On a bench boring machine, this part closes the top of a folded steel column, ties two guide rods to it and takes the blow of the depth stop. Take the tops of the column's side walls as zero height, its rear face as zero forward and its mid-plane as centre. The column is 162 wide, and its rear wall ends 5 lower. The rods end at zero height, 38 forward and 42 to each side, with M6 threads. Two M8 nuts sit on the inner side of the rear wall, 23 down and 55 to each side. An M8 screw's tip lands 46 forward on the centre with up to 1,090 N, and a carriage passes 57 forward. On a free return, rubber buffers round the rods strike from below with about 3 kN each. A cord clip needs an M4 thread behind, 23 down and 15 off centre. 1,000 a year.

The depth screw lands between the rods, so the cap is a beam over their 84 mm spacing. At 1,090 N the moment is 1,090 x 84 / 4 = 22.9 N m. The flat is 46 mm wide; 5 mm plate gives 120 MPa, while 3 mm would give 332 MPa and yield.

I fold it from one piece of S235, with a 32 mm lip down behind the column for the two M8 screws. Their 9 mm holes let the cap settle on the rod ends before the lip is tightened. The rod screws pass through 6.6 mm holes at the centres of the buffers, so a return blow goes straight into the rods and hardly bends the plate.

The front edge stops 51 mm forward, 6 mm clear of the carriage. The plate is laser cut, folded to a 5 mm inside radius and powder coated; the clip's hole is tapped M4.

The model, in FreeCAD:

```python
"""Column cap. X runs to the rear and Z up; the side walls' tops are at Z = 307, the column's rear face at X = 167 and its mid-plane at Y = 0."""

import math

import FreeCAD as App
import Part
from FreeCAD import Vector

SHEET, BEND_R, PLATE = 3, 3, 5
BEND = BEND_R + SHEET
CLEAR = {4: 4.5, 5: 5.5, 6: 6.6, 8: 9}
COLUMN_REAR = 167
COLUMN_W = 162
COLUMN_TOP = 312
NOTCH_X = 116
CAP_Z = COLUMN_TOP - PLATE
WALL_TOP = CAP_Z - PLATE  # the rear wall ends under the cap's bend
CAP_LIP, CAP_SCREWS = 32, [(-55, 284), (55, 284)]  # the cap carries the rods, and is bolted on by a lip behind the column
CLIP_AT = (-15, 284)
ROD_X = 129
ROD_Y = 42
RODS = [(ROD_X, -ROD_Y), (ROD_X, ROD_Y)]


def point(x, z):
    return Vector(x, -COLUMN_W / 2, z)


def bend_middle(radius):
    d = radius * math.sqrt(0.5)
    return point(COLUMN_REAR - PLATE + d, WALL_TOP + d)


# The top, its bend and the lip, in X and Z
outer = [
    point(NOTCH_X, CAP_Z),
    point(NOTCH_X, COLUMN_TOP),
    point(COLUMN_REAR - PLATE, COLUMN_TOP),
]
lip = [
    point(COLUMN_REAR + PLATE, WALL_TOP),
    point(COLUMN_REAR + PLATE, WALL_TOP - CAP_LIP),
    point(COLUMN_REAR, WALL_TOP - CAP_LIP),
    point(COLUMN_REAR, WALL_TOP),
]
inner_end = point(COLUMN_REAR - PLATE, CAP_Z)
profile = Part.Wire([
    Part.LineSegment(outer[0], outer[1]).toShape(),
    Part.LineSegment(outer[1], outer[2]).toShape(),
    Part.Arc(outer[2], bend_middle(2 * PLATE), lip[0]).toShape(),
    Part.LineSegment(lip[0], lip[1]).toShape(),
    Part.LineSegment(lip[1], lip[2]).toShape(),
    Part.LineSegment(lip[2], lip[3]).toShape(),
    Part.Arc(lip[3], bend_middle(PLATE), inner_end).toShape(),
    Part.LineSegment(inner_end, outer[0]).toShape(),
])
cap = Part.Face(profile).extrude(Vector(0, COLUMN_W, 0))

front_corners = [
    e for e in cap.Edges
    if abs(e.CenterOfMass.x - NOTCH_X) < 0.001
    and abs(abs(e.CenterOfMass.y) - COLUMN_W / 2) < 0.001
]
cap = cap.makeFillet(2, front_corners)
lip_corners = [
    e for e in cap.Edges
    if abs(e.CenterOfMass.z - (WALL_TOP - CAP_LIP)) < 0.001
    and abs(abs(e.CenterOfMass.y) - COLUMN_W / 2) < 0.001
]
cap = cap.makeFillet(BEND, lip_corners)

# Rod holes in the top
holes = [Part.makeCylinder(CLEAR[6] / 2, PLATE, Vector(x, y, CAP_Z)) for x, y in RODS]

# Screw holes and the clip's hole in the lip
for (y, z), diameter in [(at, CLEAR[8]) for at in CAP_SCREWS] + [(CLIP_AT, 4)]:
    holes.append(Part.makeCylinder(diameter / 2, PLATE, Vector(COLUMN_REAR, y, z), Vector(1, 0, 0)))

for hole in holes:
    cap = cap.cut(hole)

result = cap
Part.show(result)
```
